- Covers four infrared distance sensors that look out of the back of a hospital robot, and hides them from view.
- Datum: the middle of the foot of the sloping rear panel, measured up the slope.
- The panel is 2 mm painted sheet. Its opening is 240 wide and 30 high, centred 65 up.
- The sensors stand at a pitch of 60 behind it. The two outer ones look 40 degrees downward.
- Other fittings on the panel start 126 up.
- No load but wiping with disinfectant and the odd knock.
- Quantity: 15 a year.

The sensors need a pane that passes infrared and looks dark to the eye. Filter acrylic does both, and a laser cuts it from 3 mm sheet without a tool.

The pane is a plain rectangle, 300 by 88, with corners of radius 4. It overlaps the opening by 30 at the sides and 29 above and below. That leaves room for a strip of 12 mm foam tape along each long edge, well clear of the sensors' view. Tape needs no holes, so there are none for a crack to start from or for cleaning fluid to enter. But the tape is 0.8 thick, and two strips alone leave a slit of that height open at each end of the pane, where fluid can creep in to the sensors. A piece of the same tape has to close each end, between the strips; the overlap of 30 has room for it. Centred 65 up, the pane ends at 109, below the other fittings. Alcohol can craze acrylic, so the cleaning agent has to be tried on it.

The model, in FreeCAD:

```python
"""Rear window. Covers the rear sensors. The origin is the middle of its back, 65 up the slope from the brief's datum; y runs up the slope and z outward"""

import FreeCAD as App
import Part
from FreeCAD import Vector

WINDOW_T = 3
RANGER_PITCH = 60
REAR_RANGERS = 4

width, length = REAR_RANGERS * RANGER_PITCH + 60, 88

window = Part.makeBox(width, length, WINDOW_T, Vector(-width / 2, -length / 2, 0))
corners = [e for e in window.Edges if e.BoundBox.ZLength > WINDOW_T / 2]
result = window.makeFillet(4, corners)
Part.show(result)
```
